We need the left side member of a 9 kg combat robot's welded frame; one a year. Measure from the wedge's hinge axis, rearward, at mid-height.

- At 0: a threaded sleeve, 15.875 mm in diameter, passes right through and carries the hinge.
- At 67.5 and 321.5: gearbox seats pass right through. Each is a 31.1 mm round with flats 26.1 mm apart, above and below, and its corners are rounded to 6.05 mm.
- From 18.5 to 37.5 and from 343.5 to 362.5: cross members 38.1 mm high butt against the inner face.
- At 362.5: the outer face of a 1.21 mm plate that closes the rear end.
- Round the front end: a plate of the same thickness, bent to a 19.05 mm outer radius about the hinge axis, is welded in between the side walls.
- From 90.5 to 298.5: a sheet-steel pan is welded to the inner face and takes up the hinge's rearward push.
- At 28.5, 190.5 and 352.5: cover strips are riveted above and below with 4 mm rivets, 8.05 mm from the outer face.

The wedge swings round the front end; over this member it comes no nearer than 24.6 mm to the hinge axis. A little past upright, either way, its wings stop on this member's top or bottom face, 17 mm behind the axis. The hinge pushes rearward with 1.07 kN and, short of the stops, vertically with 0.36 kN. At a stop the drive's 54 N m presses on the face, and pulls the hinge the other way, with 3.2 kN if this side takes it alone; the slant of the drive's chain still leaves a net 0.12 kN vertically on this member. Expect hard knocks indoors.

A closed tube resists bending and knocks, and welds easily to the cross members. I take S355 tube, 19.05 x 38.1 x 1.2 mm, long side upright, to match their height. It is sawn, then milled and drilled.

The front end is a 19.05 mm radius about the hinge axis, so the wedge clears it by about 5.5 mm until its wings land on the flat behind. The sleeve's hole is 16 mm.

The seats' openings, 31.2 x 26.2 mm, leave 5.95 mm of side wall above and below, which is the weak section. There 0.36 kN x 67.5 mm gives about 20 MPa of bending. Local bending of the two remaining strips adds roughly 135 MPa and the rearward push 16 MPa: about 170 MPa against 355. At a stop, 3.2 kN x 17 mm is a couple of 54 N m, which doesn't bend the strips locally: about 50 MPa. The chain's 0.12 kN does, with a third of the 135 MPa, or 45 MPa; with the push that makes about 110 MPa.

Rivet holes are 4.1 mm, top and bottom. A 5 mm hole in the outer wall is an extra vent for welding; the seats' openings would do alone.

The part in build123d (millimetres):

```python
"""Left rail, along x from the hinge axis at mid-height, with its inner face toward +y.
HINGE_X, FRONT_X, TAIL_X, KEY_X and LID_X count from the front axle."""

from build123d import *

WHEELBASE = 254
HINGE_X = -67.5
TUBE_W, TUBE_H, TUBE_R = 19.05, 38.1, 1.6
WALL = 1.2
RAIL_IN = 114.3  # from the centre line to a rail's inner face
RAIL_Y = RAIL_IN + TUBE_W / 2
FRONT_X, TAIL_X = -49, 295  # the outer faces of the front and rear members
CAP_T = 1.21
RAIL_L = TAIL_X - CAP_T - HINGE_X  # from the hinge axis
SLEEVE_HOLE = 16
KEY_X, VENT_HOLE = 53.5, 5  # the weld vent in the outer wall
LID_X = (FRONT_X + TAIL_X) / 2
RIVET_X, RIVET_Y, RIVET_HOLE = (-162, 0, 162), 125.3, 4.1
NOSE_D = 27
NOSE_FLATS = 22
NOSE_R = 4
NOSE_PLAY = 0.1
SEAT_WALL = 2
SEAT_PLAY = 0.1
SEAT_GROW = NOSE_PLAY + 2 * SEAT_WALL


def tube_section(x):
    with BuildSketch(Plane.YZ.offset(x)) as section:
        RectangleRounded(TUBE_W, TUBE_H, TUBE_R)
        RectangleRounded(TUBE_W - 2 * WALL, TUBE_H - 2 * WALL, TUBE_R - WALL, mode=Mode.SUBTRACT)
    return section.sketch


def nose_outline(play=0.0):
    """The gearbox's nose: a round with two flats, which keeps the housing from turning."""
    with BuildSketch() as outline:
        Circle((NOSE_D + play) / 2)
        Rectangle(2 * NOSE_D, NOSE_FLATS + play, mode=Mode.INTERSECT)
        fillet([v for v in outline.vertices() if abs(v.Y) > 1], NOSE_R + play / 2)
    return outline.sketch


def top_and_bottom(places):
    """Places on a tube's top and bottom faces, with z pointing out of each."""
    return [Location((x, y, side * TUBE_H / 2), (90 - 90 * side, 0, 0)) for x, y in places for side in (1, -1)]


def rail_rivets(inner):
    return top_and_bottom([(LID_X + x - HINGE_X, inner * (RAIL_Y - RIVET_Y)) for x in RIVET_X])


inner = 1
outer_hole = VENT_HOLE

with BuildPart() as rail:
    extrude(tube_section(-TUBE_H / 2), RAIL_L + TUBE_H / 2)
    with BuildSketch(Plane.XZ):  # the round nose
        Circle(TUBE_H / 2)
        Rectangle(RAIL_L, TUBE_H, align=(Align.MIN, Align.CENTER))
    extrude(amount=TUBE_W, both=True, mode=Mode.INTERSECT)
    with BuildSketch(Plane.XZ):  # the pivot's sleeve and the gearboxes' seats
        Circle(SLEEVE_HOLE / 2)
        with Locations(*[(x - HINGE_X, 0) for x in (0, WHEELBASE)]):
            add(nose_outline(SEAT_GROW + SEAT_PLAY))
    extrude(amount=TUBE_W, both=True, mode=Mode.SUBTRACT)
    with BuildSketch(Plane.XZ):  # outer wall
        with Locations((KEY_X - HINGE_X, 0)):
            Circle(outer_hole / 2)
    extrude(amount=inner * TUBE_W, mode=Mode.SUBTRACT)
    with Locations(*rail_rivets(inner)):
        Hole(RIVET_HOLE / 2, 2 * WALL)

result = rail.part
```
